We need 600 a year of the bearing that guides and seals a gripper's 4.95 mm chromed piston rod at the bottom of its 16 mm cylinder, at up to 8 bar. With the cylinder floor as datum, an 8 mm hole 2.6 mm deep leads down into the jaw slot, with an 8x1 O-ring recessed round it; a spring of 12.5 mm inside and 15.3 mm outside diameter stands on the part at height 0.8 and presses with up to 51 N, and the rod's hexagon, 8 mm across flats, must stop at height 7.8. The rod has a 5x1.5 O-ring, slides 8 mm, is greased once for life, and can be pushed sideways with 185 N at a point 13.7 mm below the floor.

Side load is the main demand, so the guide uses the whole height there is: 10.3 mm from the spigot's foot to the stop face, of which the seal groove takes 2 mm. Phosphor bronze runs well on chrome with one greasing. It is turned, with spigot, bore and seal groove cut in one chucking so that they share an axis.

The 5 mm bore leaves the rod 0.05 mm of play before pressing. The spigot is 8.03 mm for a press fit in the 8 mm hole, and ends 0.1 mm short of the slot so that it cannot touch the jaws.

A flange of 15.5 mm, 0.8 mm thick, covers the floor's O-ring and carries the spring, which also holds the guide down. The 12 mm boss centres the spring and its top stops the hexagon. The gland, 7.4 mm across and 2 mm high, squeezes the rod's O-ring by 18%.

CAD program (CadQuery, mm):

```python
"""Rod guide. Bearing for the rod, gland of its seal, seat of the spring and stop for the open jaws. Origin on the floor of the bore."""

import cadquery as cq

SLOT_H = 13.6
BORE_FLOOR = 16.2
GUIDE_SEAT = 8
GUIDE_D, GUIDE_H, GUIDE_FLANGE_D, GUIDE_FLANGE_T = 12, 7.8, 15.5, 0.8  # above the floor of the bore
GUIDE_SPIGOT, GUIDE_PRESS, GUIDE_LEAD = BORE_FLOOR - SLOT_H - 0.1, 0.03, 0.4
ROD_D = 5
GLAND_D = 7.4
GLAND_H = 2
GLAND_LIP = 1.4
LEAD_IN = 0.3


def turned(*outline):
    """Revolves an outline of (radius, z) about z."""
    return cq.Workplane("XZ").polyline(outline).close().revolve(360, (0, 0, 0), (0, 1, 0))


bore, spigot, flange, boss, gland = ROD_D / 2, (GUIDE_SEAT + GUIDE_PRESS) / 2, GUIDE_FLANGE_D / 2, GUIDE_D / 2, GUIDE_H - GLAND_LIP
guide = turned((bore, -GUIDE_SPIGOT), (spigot - LEAD_IN, -GUIDE_SPIGOT), (spigot, LEAD_IN - GUIDE_SPIGOT), (spigot, 0), (flange, 0), (flange, GUIDE_FLANGE_T),
               (boss, GUIDE_FLANGE_T), (boss, GUIDE_H - LEAD_IN), (boss - LEAD_IN, GUIDE_H), (bore + GUIDE_LEAD, GUIDE_H), (bore, GUIDE_H - GUIDE_LEAD))
guide = guide.cut(cq.Workplane("XY", origin=(0, 0, gland)).circle(GLAND_D / 2).extrude(-GLAND_H))

result = guide
```
